- Purpose: carry a lip seal at the end of a hollow motor shaft, so that gear grease cannot run down between the shaft and a cable tube inside it. The same part spreads the load of the screws that hold the gear's wave generator.
- Datum: the wave generator's inner web. Heights go up from it.
- Wave generator: a round recess, 35 mm wide and 5.5 mm deep. Four M2.5 screws on a 25.5 mm circle, heads 4.5 mm wide and 2.5 mm high, clamp at about 2 kN each. Anaerobic flange sealant on the clamped faces keeps grease from creeping under the part.
- Cable tube: 20 mm, through the middle, turning the other way. From height 6.5 to 13 it wears a hardened sleeve, 22 mm outside, on which the seal's lip runs.
- Seal: 22 × 32 × 4 mm, underside at height 6.
- Slow screw heads pass at height 11.5.
- Motor torque: 2.1 N m at peak, at up to 2,000 rpm.
- Make 600 a year.

Screws and seal compete for the same few millimetres, so I stack them in one turned cup. A 3 mm floor lies under the screw heads, a 30.5 mm pocket gives the heads 3 mm of height, and the seal sits above in a 32 mm bore. The ledge between the two bores stops the seal before it touches the screws.

The outside is a straight 34.96 mm, which fits the 35 mm recess and centres the seal. That leaves a wall of 1.5 mm. The total height of 10.3 mm clears the slow screw heads by 1.2 mm.

Each head bears on about 9.3 mm², so 2 kN presses with 215 MPa. That is too near the yield of 6061, so the material is 7075-T6. A 21 mm hole leaves 0.5 mm round the cable tube.

The part in build123d (millimetres):

```python
"""Large seal holder. Its underside, which lies on the wave generator's web (height 0 in the brief), is at z = 13.5."""

import math
from collections import namedtuple
from types import SimpleNamespace
from build123d import *

Ring = namedtuple("Ring", "circle count start")  # a bolt circle: diameter, holes, angle of the first
RING_W = 4  # joint rings
FIT = 0.04
LEAD = 0.5  # lead-in chamfer
BREAK = 0.3  # broken edge
CLEAR = {2.5: 2.9, 3: 3.4, 4: 4.5, 5: 5.5, 6: 6.6}
TUBE_WALL = 3
PILOT_SEAT = 2
GEAR_PILOT, COLLAR_WALL = 4, 1.5  # length of the collar and the two spigots that centre the gear; wall of the collar
CORD_W = 1.5
BOSS_SEAT = 2
CROWN_T = 4.5
SEAL_W = 4
SEAL_WEB = 1
BEARING_W = 7
TUBE_BEARING_W = 4
SPRING_H = 1.5
SPRING_LIP = 1
WAVE_M = 2.5
WAVE_SEAT = 2.5
WAVE_WEB = 3
HOLDER_FLOOR, HOLDER_WALL = 3, 1.5  # holder of the seal between motor shaft and cable tube
ROTOR_OVER = 2
SHOULDER_W = 1
PLATE_T = 6
LEVER_W = 4
DOG_L = 2.5
TAIL_L = 9
TRACK_T = 1.5
HUB_GAP = 0.5
HUB_T = 4.5
READ_HEAD, READ_GAP = (4, 9, 3), 0.5  # size, air gap
WINDOW_W = 12
BOARD_T = 1.6
CLIP_REACH = 10


def cartridge_sizes(**given):
    """Adds the heights of a cartridge to its sizes: z = 0 is the seat of its flange, and the output looks up."""
    s = SimpleNamespace(**given)
    s.face_bolts, s.tube_bolts, s.face_pin = Ring(s.circle, 8, 22.5), Ring(s.circle, 8, 10), Ring(s.circle, 1, 0)
    s.output_pin = Ring(s.output_bolts.circle, 1, 90)
    s.leg = s.bend - RING_W / 2
    s.spline_top = s.deck + s.spline_w
    s.cup_top = s.deck + s.cup_l
    s.race_z = s.cup_top - BOSS_SEAT
    s.race_top = s.race_z + s.race_w
    s.output = s.race_top + s.rise
    s.crown = s.output + CROWN_T
    s.collar, s.collar_top, s.rebate = s.spline_d + 2 * COLLAR_WALL, s.deck + GEAR_PILOT, s.pilot + 2 * CORD_W
    s.holder_z = s.deck + WAVE_SEAT + WAVE_WEB
    s.tube_seal_z = s.holder_z + HOLDER_FLOOR + WAVE_M + LEAD
    s.tube_sleeve_z = s.tube_seal_z + LEAD
    s.seal_top = s.deck - PILOT_SEAT
    s.front_top = s.seal_top - SEAL_W - SEAL_WEB
    s.wall_z = s.front_top - BEARING_W + 1
    s.stack_top = s.wall_z - 1 - s.winding
    s.stack_z = s.stack_top - s.stack
    s.rear_top = s.stack_z - ROTOR_OVER - SHOULDER_W
    s.plate_z = s.rear_top - BEARING_W - SPRING_H - SPRING_LIP
    s.plate_top = s.plate_z + PLATE_T
    s.neck_end = s.rear_top - BEARING_W - LEAD - DOG_L
    s.tail_end = s.neck_end - TAIL_L
    s.tube_bearing_z = s.tail_end - LEAD - TUBE_BEARING_W
    s.brake_z = s.plate_z - s.brake_l
    s.track_top = s.brake_z - HUB_GAP - HUB_T
    s.track_z = s.track_top - TRACK_T
    s.board_z = s.track_z - READ_GAP - READ_HEAD[2]
    s.tube_end = s.board_z - 2 * BOARD_T
    s.plate_d = s.brake_d + 16
    s.barrel, s.jacket = s.plate_d + 2 * TUBE_WALL, s.stator + 7
    s.brake_bolts, s.carrier_bolts = Ring(s.brake_d - 5, 3, 0), Ring(s.plate_d - 5.5, 3, 0)
    s.neck, s.flats, s.tail = s.shaft - 1, s.shaft - 4, s.shaft - 5
    s.hub, s.hub_seat, s.hexagon, s.corners = s.tube_bearing + 4, s.tube_bearing + 3, s.tube_bearing + 4.5, s.brake_bore - 1
    s.lever_swing = round(math.degrees(math.asin(WINDOW_W / s.plate_d) - math.asin(LEVER_W / s.plate_d)), 2)
    s.lead_r = (s.stator / 2 - s.stator_rim + s.stator_bore / 2 + 1.3) / 2
    s.clip_holes = [(way * s.clip_r, way * CLIP_REACH) for way in (1, -1)]
    return s


LARGE = cartridge_sizes(
    name="Large", d=120, bend=70, scoop=114, waist=72,  # tube, bend radius; the cap's edge: its radius, and its lowest point from the bend's centre
    spigot=112, circle=101, throat=93, deck=8,
    gear=25, teeth_d=63.5, spline_d=85, spline_w=10, pilot=66, cup_l=32, boss=40, boss_t=5,
    gear_bolts=Ring(75, 12, 0), gear_m=4, gear_sink=5, cup_bolts=Ring(31, 8, 0), cup_m=5, cup_pins=Ring(31, 4, 22.5), cup_pin=(4, 10), wave_bolts=Ring(25.5, 4, 45),
    race_d=85, race_inner=62, race_w=13, rise=2, output_bolts=Ring(48, 12, 15), bell=87, clip_r=35,
    stator=85, stator_bore=63, stator_rim=2.2, stack=13, winding=5.5, rotor_bore=51, torque=1.4, amps=9.2, peak_torque=3.9, lead_awg=16,
    shaft=30, bearing=42, sleeve=35, seal=42, spring_bore=35, spring_t=0.5, tube=20, bore=17, tube_bearing=27,
    dish=35, tube_sleeve=22, tube_seal=32,
    brake_d=70, brake_l=14, brake_bore=35)
UP = (Align.CENTER, Align.CENTER, Align.MIN)


def half_section(*corners):
    """The sketch of a turned piece: corners as (diameter, z) or (diameter, z, chamfer); a negative chamfer is a radius."""
    with BuildSketch(Plane.XZ, mode=Mode.PRIVATE) as section:
        with BuildLine():
            Polyline(*[(c[0] / 2, c[1]) for c in corners], close=True)
        make_face()
        for d, z, size in (c for c in corners if len(c) == 3):
            corner = section.vertices().sort_by_distance((d / 2, z, 0))[0]
            chamfer(corner, size) if size > 0 else fillet(corner, -size)
    return section.sketch


def polar(radius, angle):
    return radius * math.cos(math.radians(angle)), radius * math.sin(math.radians(angle))


def spots(ring):
    return [polar(ring.circle / 2, ring.start + k * 360 / ring.count) for k in range(ring.count)]


def holes(ring, d, z0, z1):
    """Holes on a bolt circle, or at given places, between two heights."""
    with Locations(*[(x, y, min(z0, z1)) for x, y in (spots(ring) if isinstance(ring, Ring) else ring)]):
        Cylinder(d / 2, abs(z1 - z0), align=UP, mode=Mode.SUBTRACT)


HEAD_D = {2.5: 4.5, 3: 5.5, 4: 7, 5: 8.5}
s = LARGE

outer, pilot, heads = s.tube_seal + 2 * HOLDER_WALL, s.dish - FIT, s.wave_bolts.circle + HEAD_D[WAVE_M] + LEAD
floor, top, rim = s.holder_z + HOLDER_FLOOR, s.tube_seal_z + SEAL_W + BREAK, s.spline_top + 1 + BREAK
step = [(pilot, rim), (outer, rim, BREAK)] if outer > s.dish else []
with BuildPart() as holder:
    revolve(half_section((s.tube + 1, s.holder_z), (pilot, s.holder_z, BREAK), *step, (outer if step else pilot, top, BREAK), (s.tube_seal, top, LEAD), (s.tube_seal, s.tube_seal_z),
                         (heads, s.tube_seal_z), (heads, floor), (s.tube + 1, floor)), Axis.Z)
    holes(s.wave_bolts, CLEAR[WAVE_M], s.holder_z, floor)

result = holder.part
```
